- Links the roll motor of a drone's small camera gimbal to its pitch motor.
- Datum: a point on the roll axis; X forward along that axis, Y left, Z up, mm.
- Roll motor: its front face is at x = −13. Pitch motor: axis along Y at x = 10, outer face at y = −30.
- Both faces are 26 across, with a 6 mm hollow shaft and M2 threads 8 above and 8 below the axis.
- Camera: a barrel about the pitch axis, 33 in diameter, from y = −18 to 18. Its lens looks forward, reaches 21.5 from the pitch axis, and turns from 90° down to 30° up, never to the back.
- Four 1.1 mm leads come out of the roll shaft and go on to the pitch shaft.
- Load: under 100 g, and 0.08 N m from either motor. It must not tremble.
- 60 a year.

One arm is enough for under 100 g, and leaves the camera's other side free, so the yoke is a plain L. I sinter it from PA12: it is light, and the lead channel costs nothing.

Each end is a round pad, 26 × 3 mm, with a 6 mm bore and two 2.4 mm holes to match the motor. A web 16 mm high joins them. The outer corner has a 7 mm radius and the inner one 4 mm, so the wall stays 3 mm thick round the bend, where the arm would flex.

The pad behind the camera ends at x = −10, and the barrel's back is at −6.5. Those 3.5 mm leave room for M2 screw heads, 2 mm high.

The leads lie two by two, 2.3 mm across. A groove 2.4 mm wide takes them from the roll shaft along the inside, 2 mm deep, and a slot lets them out through the corner to reach the pitch shaft from outside.

The model, in FreeCAD:

```python
"""Roll yoke."""

import math

import FreeCAD as App
import Part
from FreeCAD import Vector

M2_CLEAR = 2.4
CAMERA_X = 10
GM_D = 26
GM_H = 12
GM_BORE = 6
GM_HOLES = 16
ARM_W = 16
YOKE_T = 3
GROOVE = 2.4
ROLL_FACE = -25
CAMERA_W = 36
PITCH_FACE = -CAMERA_W / 2 - GM_H


def motor_seat(centre, axis):
    """Holes for a gimbal motor: its bore and two screws."""
    holes = [Part.makeCylinder(GM_BORE / 2, YOKE_T, centre, axis)]
    for z in (-GM_HOLES / 2, GM_HOLES / 2):
        holes.append(Part.makeCylinder(M2_CLEAR / 2, YOKE_T, centre + Vector(0, 0, z), axis))
    return holes


back, outside = ROLL_FACE + GM_H, PITCH_FACE - YOKE_T
bend = Vector(back + 7, outside + 7, -ARM_W / 2)  # centre of both corner radii


def corner(radius):
    """Quarter arc around the bend, from the back arm to the side arm."""
    diagonal = radius * math.sqrt(0.5)
    return Part.Arc(
        bend + Vector(-radius, 0, 0),
        bend + Vector(-diagonal, -diagonal, 0),
        bend + Vector(0, -radius, 0),
    ).toShape()


outer, inner = corner(7), corner(7 - YOKE_T)
side_arm = Part.makePolygon([
    bend + Vector(0, -7, 0),
    Vector(CAMERA_X, outside, -ARM_W / 2),
    Vector(CAMERA_X, PITCH_FACE, -ARM_W / 2),
    bend + Vector(0, -(7 - YOKE_T), 0),
])
back_arm = Part.makePolygon([
    bend + Vector(-(7 - YOKE_T), 0, 0),
    Vector(back + YOKE_T, 0, -ARM_W / 2),
    Vector(back, 0, -ARM_W / 2),
    bend + Vector(-7, 0, 0),
])
plan = Part.Wire([outer] + side_arm.Edges + [inner] + back_arm.Edges)
yoke = Part.Face(plan).extrude(Vector(0, 0, ARM_W))

discs, cuts = [], []
for centre, axis in (
    (Vector(back, 0, 0), Vector(1, 0, 0)),
    (Vector(CAMERA_X, PITCH_FACE, 0), Vector(0, -1, 0)),
):
    discs.append(Part.makeCylinder(GM_D / 2, YOKE_T, centre, axis))
    cuts += motor_seat(centre, axis)
yoke = yoke.multiFuse(discs).removeSplitter()

# cable way: a groove, then a slot through the corner
cuts.append(Part.makeBox(YOKE_T, -PITCH_FACE, GROOVE, Vector(back + 1, PITCH_FACE, -GROOVE / 2)))
cuts.append(Part.makeBox(9, 12, GROOVE, Vector(back, outside, -GROOVE / 2)))
for tool in cuts:
    yoke = yoke.cut(tool)

result = yoke.removeSplitter()
Part.show(result)
```
